- An inner cross wall that props the deck of a robot platform near the rim of the robot's foot.
- Datum: middle of its lower edge, on the top face of the foot plate.
- Deck underside: 403 mm above the datum.
- On both sides it meets a wall that leans outward by 15°. The walls' inner faces are 945 mm apart at the datum.
- Load: up to 40 kN downward, when the robot reaches out over this web.
- It is joined to its neighbours along all four edges.
- Indoors, oil mist. Two in each platform, 600 a year.

Four neighbours set the outline: a trapezium 403 mm high, 945 mm wide at the foot and 1,161 mm at the top, since each side gains 403 × tan 15° = 108 mm. What remains is plate, thickness and openings.

I take 12 mm S235, cut by laser, welded in and then painted. At the foot 40 kN on 945 × 12 mm is 3.5 MPa, so strength isn't the question. The web is there to keep the deck from sagging between the outer walls. I leave it whole, without lightening holes, and cut its edges square. They lie flat against the leaning walls, because the web stands square across them.

The part in FreeCAD (millimetres):

```python
"""Riser web."""

import math
import FreeCAD as App
import Part
from FreeCAD import Vector


def spread(height, draft):
    """How much a drafted wall stands out over this height."""
    return height * math.tan(math.radians(draft))


FOOT_T, DECK_T, RISER_T, ROBOT_Z = 20, 40, 12, 460
DECK_SEAT = 3
DECK_Z = ROBOT_Z + DECK_SEAT
RISER_H = DECK_Z - DECK_T - FOOT_T
RISER_SIZE, RISER_LEAN = (1360, 970), 15  # at its foot; its four walls lean out to the edges of the deck
RISER_INSIDE = RISER_SIZE[1] - 2 * RISER_T / math.cos(math.radians(RISER_LEAN))


def symmetric(half):
    """The face inside these corners and their mirror image."""
    points = [Vector(x, y, 0) for x, y in half + [(-x, y) for x, y in half[::-1]]]
    return Part.Face(Part.makePolygon(points + points[:1]))


def flared(foot, height, flare):
    """A trapezium that is wider by flare on each side at its top."""
    return symmetric([(foot / 2, 0), (foot / 2 + flare, height)])


def make_riser_web():
    face = flared(RISER_INSIDE, RISER_H, spread(RISER_H, RISER_LEAN))
    return face.extrude(Vector(0, 0, RISER_T))


result = make_riser_web()
Part.show(result)
```
